- Holds the moving contact bridge of a snap-action block. Two snap springs throw it 0.5 mm along y and back.
- Datum: centre of the fixed contacts; +y toward the push rod.
- Bridge: brass, 14.2 x 4 x 0.5, on edge across y at -0.25, with a waist 2 long and 2 high at its middle. It must never work loose.
- Snap springs: bore 1.9, outer ends on this part at (±5.7, 8.4). They push outward with up to 3.9 N each and tilt up to 19°.
- Push rod: comes between the springs, down to y 6.2.
- Room: chamber 15 wide; floor to lid 4.8. Four posts, 2.55 apart across x, stand at y ±1.1 to ±3.7.
- 250 V, 5 A; 750,000 operations; 200,000 a year.

The bridge must stay tight through 1.5 million blows, two in each operation, so the carrier is moulded round it and the plastic fills its waist. Flame-retardant nylon with 30% glass insulates and stays stiff.

- A stem 2.4 mm wide slides between the posts with 0.15 mm of play. At 4.6 mm high, it has 0.2 mm between floor and lid.
- A yoke on the stem carries the springs. Each arm has a tapered peg and a ridge whose faces fall away at about 20°, so the springs can tilt freely.
- The springs spread the arms. The yoke is therefore 14.2 mm wide, which leaves 0.4 mm to each wall.
- The yoke's bar is 1.1 mm thick. A spring's 3.9 N acts 3.85 mm from its middle, so bending is 15 N mm on a section of 4.6 x 1.1²/6 = 0.93 mm³, or 16 MPa.
- The bar ends at y 5.1, or 5.6 once thrown, 0.6 mm short of the rod.

The part in CadQuery (millimetres):

```python
"""Carrier. A yoke for the snap springs, on a stem that is moulded over the bridge. Its arms stay clear of the case as the springs spread them."""

import cadquery as cq

CHAMBER_W = 15
CONTACT_X = 5.4
CONTACT_GAP = 0.5
CONTACT_HOLE = 1.6
BRIDGE_L, BRIDGE_W, BRIDGE_T, WAIST = 14.2, 4, 0.5, 2
STEM_W = 2.4
CARRIER_H = 4.6
YOKE_Y = 4
YOKE_T = 1.1
YOKE_ROOM = 0.4
YOKE_SEAT = (5.7, 8.4)
SEAT_HALF, SEAT_FALL = 1.4, 0.5  # the ridge that a snap spring rocks on


def spring_peg():
    peg = cq.Solid.makeCone(1, 0.45, 1.2, cq.Vector(-SEAT_FALL, 0, 0), cq.Vector(1, 0, 0))
    return cq.Workplane(obj=peg)


def make_bridge():
    outline = (
        cq.Sketch()
        .rect(BRIDGE_L, BRIDGE_W)
        .push([(0, -WAIST), (0, WAIST)])  # the waist keys it into the carrier
        .rect(WAIST, WAIST, mode="s")
        .reset()
        .vertices()
        .fillet(0.4)
        .reset()
        .push([(-CONTACT_X, 0), (CONTACT_X, 0)])
        .circle(CONTACT_HOLE / 2, mode="s")
        .reset()
    )
    return cq.Workplane("XZ").placeSketch(outline).extrude(BRIDGE_T / 2, both=True)


x, y = YOKE_SEAT
arm, side = x + SEAT_FALL, CHAMBER_W / 2 - YOKE_ROOM
carrier = (
    cq.Workplane("XY")
    .polyline([
        (0, -5), (STEM_W / 2, -5), (STEM_W / 2, YOKE_Y), (side, YOKE_Y), (side, y + SEAT_HALF), (arm, y + SEAT_HALF), (x, y),
        (arm, y - SEAT_HALF), (arm - 3, YOKE_Y + YOKE_T), (0, YOKE_Y + YOKE_T),
    ])
    .close()
    .extrude(CARRIER_H / 2, both=True)
    .union(spring_peg().rotate((0, 0, 0), (0, 0, 1), 180).translate((x, y, 0)))
    .mirror("YZ", union=True)
    .cut(make_bridge().translate((0, -CONTACT_GAP / 2, 0)))
)

result = carrier
```
